The wrist joints of a robot arm have a hollow axis. A part in it has two jobs: guard the leads from the spinning motor shaft, and carry the output's rotation back to an encoder. Three per arm, 150 a year.

Measure from the floor of the output flange, z rearward. The flange has a 10 mm hole, 4 mm deep, in front of that floor. The motor shaft, bored 12 mm, spins round the part from z = 1 to 66 at up to 3,030 rpm. An encoder magnet ring with a 10 mm bore sits at z = 66.5 to 70.5 and has an M2 set screw. Behind it, from z = 71 to 75, a 10 × 15 × 4 mm bearing supports the rear end. Ring and bearing go on from behind. Two 1.5 mm cores and a 2 mm bus pair run through, with their small plugs. The output turns at 180° a second, and the only torque is the bearing's drag.

The leads want the widest possible bore, and the spinning shaft leaves 12 mm for everything. An 11 mm body keeps 0.5 mm clear all round, and an 8 mm bore leaves a 1.5 mm wall. Drawn 304 tube brings the long bore ready-made and smooth for the leads. It hardly disturbs the encoder's magnets.

Only the ends are turned and then ground. In front, a 4 mm spigot of 10.03 mm is pressed into the flange until the body's 0.5 mm shoulder meets the floor. That fixes the length and carries the angle without a key, since the bearing's drag is all it has to turn.

At the rear, the last 8.5 mm are ground to 9.98 mm, so magnet ring and bearing slide on from behind. This end also draws out forward, once the set screw is backed out by a full turn, or 0.4 mm. A plain seat could jam: the screw's point raises a burr, and the ring leaves only 0.01 mm all round. So a groove under the screw takes the burr. It is 2.5 mm wide and 0.2 mm deep, with its middle at z = 68.5, and leaves 0.79 mm of wall. The whole piece is 79 mm long and ends flush with the bearing.

Square edges at the ends of the bore could cut the leads, which bend and rub there as the joint turns. Both are therefore rounded by 0.4 mm and polished.

CAD program (FreeCAD, mm):

```python
"""Wrist centre tube, with z rearward. The output flange's floor lies at z = -3 here, so the brief's z is 3 mm more."""

import FreeCAD as App
import Part
from FreeCAD import Vector

PRESS = 0.02
DRIVE_PRESS = 0.03
BEARING_6802_WIDTH = 5
BEARING_6700_WIDTH = 4
JOINT_GAP = 1

# Wrist
skirt = 9
flange_z = 3
recess = 3
brake_z = 59
tube_d = 10
tube_bore = 8

TUBE_SHOULDER = 0.5
RING_W = 4
READER_ROOM = 9
BORE_ROUND = 0.4  # at both ends, polished: the leads bend and rub there
SCREW_GROOVE = (2.5, 0.2)  # width and depth; it takes the burr that the magnet ring's set screw raises
END_CHAMFER = 0.3

flange_end = -skirt - JOINT_GAP
flange_web = flange_z - BEARING_6802_WIDTH - 1  # The output flange's floor, against which the centre tube's shoulder lies.
reader_wall = brake_z + READER_ROOM
tube_end = reader_wall + BEARING_6700_WIDTH
output_ring_z = reader_wall - 0.5 - RING_W

front, rear = flange_end + recess, tube_end
body, tight, loose = tube_d + 2 * TUBE_SHOULDER, tube_d + DRIVE_PRESS, tube_d - PRESS
groove, groove_d = output_ring_z + (RING_W - SCREW_GROOVE[0]) / 2, loose - 2 * SCREW_GROOVE[1]

# (diameter, z) corners of the half section
corners = [
    (tube_bore, front),
    (tight - 2 * END_CHAMFER, front),
    (tight, front + END_CHAMFER),
    (tight, flange_web),
    (body, flange_web),
    (body, output_ring_z),
    (loose, output_ring_z),
    (loose, groove),
    (groove_d, groove),
    (groove_d, groove + SCREW_GROOVE[0]),
    (loose, groove + SCREW_GROOVE[0]),
    (loose, rear - END_CHAMFER),
    (loose - 2 * END_CHAMFER, rear),
    (tube_bore, rear),
]
points = [Vector(d / 2, 0, z) for d, z in corners]
section = Part.Face(Part.makePolygon(points + points[:1]))
tube = section.revolve(Vector(0, 0, 0), Vector(0, 0, 1), 360)

bore_rims = [e for e in tube.Edges
             if isinstance(e.Curve, Part.Circle) and abs(e.Curve.Radius - tube_bore / 2) < 1e-4]
result = tube.makeFillet(BORE_ROUND, bore_rims)
Part.show(result)
```
